Four hundred a year are needed of a rigid support that carries an exoskeleton's push from a tilting pivot to the front of a padded thigh. Measured from the pivot axis at the leg link's middle plane, the pivot's flange is 38 mm across and lies 7 to 14 mm inboard, with four M4 threads on R14 at 45°; the support must stay more than 6.5 mm inboard of that plane, and the pad lies from 27 mm inboard at the thigh's side and reaches 86 mm ahead of the axis at its front. The peak push is 124 N forward on the support, 76 mm inboard; a 44 mm wide keeper tape must pass out and in again round the front outer corner, and a 38 mm strap out near the inner end, both 1 mm thick, amid sweat and knocks.

The shape is a curved wall with ribs on its outside, and 400 a year pay for a mould. Glass-filled PA6 gives the stiffness. The shell follows the thigh's side, turns 93° round the corner and runs on across the front, about 255 mm long and 98 high.

The push bends the side wall with 124 N × 62 mm = 7.7 N m. Beside a 52 mm high tape slot, only 46 mm of the 3 mm floor remains, and alone it would see 7,700 / 69 = 112 MPa. So a 9 mm deep rim and ribs nearly as high run from the pivot's seat past both slots. The rear slot is 12 mm wide with large round ends; the front one is 4.

The front gets a honeycomb of 22 mm pitch, with ribs 1.8 thick and 5 high. Side and front face different ways, so a slide forms the side ribs and the core the cells, all with draft. The four screw holes are drilled afterwards and countersunk on the thigh's side.

The part in CadQuery (millimetres):

```python
"""Thigh shell."""

import math
import cadquery as cq

SIDES = 1, -1
DRAFT = 0.02  # on moulded faces, a little over one degree
CLEAR = {2: 2.4, 2.2: 2.6, 2.5: 2.9, 2.9: 3.4, 3: 3.4, 4: 4.5, 5: 5.5}  # clearance holes
PIVOT_BOLT_R, PIVOT_ANGLES = 14, (45, 135, 225, 315)
SHELL_START, SHELL_COURSE = (-8, 32), [(82, 0), (75, 93), (50, 0), (54, 16)]
SHELL_H, SHELL_T, SHELL_END_R, SHELL_RIM = 98, 9, 36, 4
CELL_PITCH, CELL_RIB, CELL_DEPTH, CELLS_FROM = 22, 1.8, 5, 115
SHELL_WALL, CELL_COLUMNS = 3, 8  # the side is drawn sideways, as far as the middle of the first column of cells, and the rest forward
KEEPER_SLOTS, CATCH_SLOT, SLOT_H = [(76, 12), (104, 4)], (230, 4), 52  # run and width; the wide one has large round ends, where the moment is greatest
SIDE_RIB, PIVOT_SEAT_D = 2.2, 38.4  # ribs nearly as high as the rim carry the thigh's 7.7 N m from the pivot's seat past both keeper slots
SIDE_RIBS = [((12, 17), (12, 45)), ((-12, 17), (-12, 46)), ((12, 27.6), (-75, 27.6)), ((-12, 33.8), (-75, 33.8)), ((-12, 40), (-75, 40)), ((-19, 6), (-39, 14))]  # (y, z), each way from the middle


def polar(radius, angles):
    return [(radius * math.cos(math.radians(a)), radius * math.sin(math.radians(a))) for a in angles]


def oblong(w, h, r=0):
    sketch = cq.Sketch().rect(w, h)
    return sketch.vertices().fillet(r).reset() if r else sketch


def tapered(plane, first, last, start, end):
    """A drafted wall from one sketch at start to another at end."""
    return (
        cq.Workplane(plane)
        .placeSketch(first.moved(cq.Location((0, 0, start))), last.moved(cq.Location((0, 0, end))))
        .loft(ruled=True)
    )


SHELL_L = sum(length for length, _ in SHELL_COURSE)


def on_shell(run):
    """A frame on the shell's outer face, that far from its rear tip: x along the shell, y across, z out."""
    place = cq.Plane((*SHELL_START, 0), (0, -1, 0), (1, 0, 0)).location
    for length, turn in SHELL_COURSE:
        step = min(run, length)
        if turn:
            radius = length / math.radians(turn)
            bend = cq.Location((0, 0, 0), (0, 1, 0), turn * step / length)
            place = place * cq.Location((0, 0, -radius)) * bend * cq.Location((0, 0, radius))
        else:
            place = place * cq.Location((step, 0, 0))
        run -= step
    return place * cq.Location((run, 0, 0))


def drawn(run, sideways):
    """A plane on the shell's outer face whose z points the way that the mould's steel leaves."""
    x_dir, z_dir = ((0, -1, 0), (1, 0, 0)) if sideways else ((-1, 0, 0), (0, -1, 0))
    return cq.Plane(on_shell(run).toTuple()[0], x_dir, z_dir)


def along_shell(section):
    """Sweeps a section (across, out) along the shell."""
    run = 0
    sweep = cq.Workplane()
    for length, turn in SHELL_COURSE:
        place = cq.Plane(on_shell(run))
        profile = cq.Workplane(cq.Plane(place.origin, place.yDir, place.xDir)).polyline(section).close()
        if turn:
            radius = length / math.radians(turn)
            sweep.add(profile.revolve(turn, (0, -radius, 0), (1, -radius, 0)))
        else:
            sweep.add(profile.extrude(length))
        run += length
    return sweep.combine()


def shell_blank(inset, floor, top, lean):
    """The shell's outline, inset, between two levels; its edge leans in by so much for each millimetre outward."""
    def edge(level):
        return inset + lean * (level + SHELL_T)

    ends = [oblong(120 - 2 * edge(z), SHELL_H + 1 - 2 * edge(z), SHELL_END_R - edge(z)) for z in (-24, 8)]
    waste = (
        cq.Workplane("XY")
        .box(2 * SHELL_END_R, SHELL_H + 10, 32)
        .translate((SHELL_END_R / 2, 0, -8))
        .cut(tapered(cq.Plane((SHELL_END_R / 2 - 61, 0, 0), (1, 0, 0), (0, 0, 1)), *ends, -24, 8))
        .val()
    )
    low, high = SHELL_H / 2 - edge(floor), SHELL_H / 2 - edge(top)
    rear = drawn(SHELL_END_R / 2, True).location * cq.Location((0, 0, 0), (0, 0, 1), 180)
    front = drawn(SHELL_L - SHELL_END_R / 2 - 4, False).location
    return (
        along_shell([(-low, floor), (low, floor), (high, top), (-high, top)])
        .cut(waste.moved(rear))
        .cut(waste.moved(front))
    )


def cell_run(column):
    return CELLS_FROM + column * CELL_PITCH * math.sqrt(3) / 2


def shell_cell(column, row, sideways):
    """The steel that forms one cell of the honeycomb."""
    run, way = cell_run(column), drawn(0, sideways).zDir
    floor, rims = cq.Plane(on_shell(run) * cq.Location((0, 0, SHELL_WALL - SHELL_T))), []
    for rise in (-3, 7):
        points = []
        for u, v in polar((CELL_PITCH - CELL_RIB + 0.1 * (rise - sideways)) / math.sqrt(3), range(0, 360, 60)):
            corner = on_shell(run + u) * cq.Location((0, row * CELL_PITCH + v, SHELL_WALL - SHELL_T))
            p = cq.Vector(*corner.toTuple()[0])
            height = (p - floor.origin).dot(floor.zDir)
            points.append(p + way * ((rise - height) / way.dot(floor.zDir)))
        rims.append(cq.Wire.makePolygon(points, close=True))
    return cq.Solid.makeLoft(rims, True)


def slot_steel(run, width, wall=0):
    """The steel that forms a strap's slot or, with a wall, the collar round it."""
    grow = (2 * wall + 0.9, 2 * wall) if wall else (-0.2, 0.9)
    ends = [oblong(width + g, SLOT_H + g, (width + g) / 2 - 0.15) for g in grow]
    return tapered(drawn(run, run < CELLS_FROM), *ends, -SHELL_T - 4, 3)


def side_ribs():
    crest, root = SHELL_START[0] + 1, SHELL_START[0] - 19
    lean = DRAFT * (crest - root)
    boss_r, seat_r = PIVOT_SEAT_D / 2 + SIDE_RIB, (PIVOT_SEAT_D - 0.3) / 2
    ribs = cq.Workplane().add(
        cq.Solid.makeCone(boss_r + lean, boss_r, crest - root, cq.Vector(root, 0, 0), cq.Vector(1, 0, 0))
    )
    for side in SIDES:
        for rib in SIDE_RIBS:
            a, b = [cq.Vector(0, y, side * z) for y, z in rib]
            ends = [oblong((b - a).Length + 1 + grow, SIDE_RIB + grow) for grow in (2 * lean, 0)]
            ribs.add(tapered(cq.Plane((a + b) * 0.5, b - a, (1, 0, 0)), *ends, root, crest))
    seat = cq.Solid.makeCone(seat_r + lean, seat_r, crest - root, cq.Vector(crest, 0, 0), cq.Vector(-1, 0, 0))
    return ribs.combine().cut(seat)


def upright(plan):
    """All that lies over and under a plan."""
    return cq.Workplane("XY", origin=(0, 0, -150)).polyline(plan).close().extrude(300)


def thigh_shell_moulding():
    floor = SHELL_WALL - SHELL_T
    border = on_shell(KEEPER_SLOTS[1][0]).toTuple()[0][1] - KEEPER_SLOTS[1][1] / 2
    cells = cq.Workplane()
    for column in range(CELL_COLUMNS):
        for sideways in (False, True) if column == 0 else (False,):
            for row in range(4 + column % 2):
                cells.add(shell_cell(column, row - 1.5 - column % 2 / 2, sideways))
    cells = (
        cells.combine()
        .union(upright([(-40, 40), (-40, border - 1), (0, border - 1), (0, 40)]))
        .intersect(shell_blank(SHELL_RIM, floor, 1, -2 * DRAFT))
        .cut(slot_steel(*CATCH_SLOT, CELL_RIB))
        .union(shell_blank(SHELL_RIM - 0.3, floor + CELL_DEPTH, 1, -2 * DRAFT))
        .cut(upright([(-40, border + 0.4), (-40, border - SIDE_RIB - 1.8), (0, border - SIDE_RIB - 1), (0, border - 0.4)]))
        .cut(side_ribs())
    )
    for slot in KEEPER_SLOTS:
        cells = cells.cut(slot_steel(*slot, CELL_RIB))
    cells = cells.union(shell_blank(SHELL_RIM - 0.6, -0.2, 2, -2 * DRAFT))

    shell = shell_blank(0, -SHELL_T, 0, 2 * DRAFT).cut(cells)
    for slot in (*KEEPER_SLOTS, CATCH_SLOT):
        shell = shell.cut(slot_steel(*slot))
    return shell


# Seats for ISO 10642 heads, from the inner face.
inner_face = cq.Workplane(cq.Plane((SHELL_START[0] - SHELL_T, 0, 0), (0, 1, 0), (-1, 0, 0)))
shell = (
    thigh_shell_moulding()
    .copyWorkplane(inner_face)
    .pushPoints(polar(PIVOT_BOLT_R, PIVOT_ANGLES))
    .cskHole(CLEAR[4], 2 * 1.12 * 4, 90)
)

result = shell
```
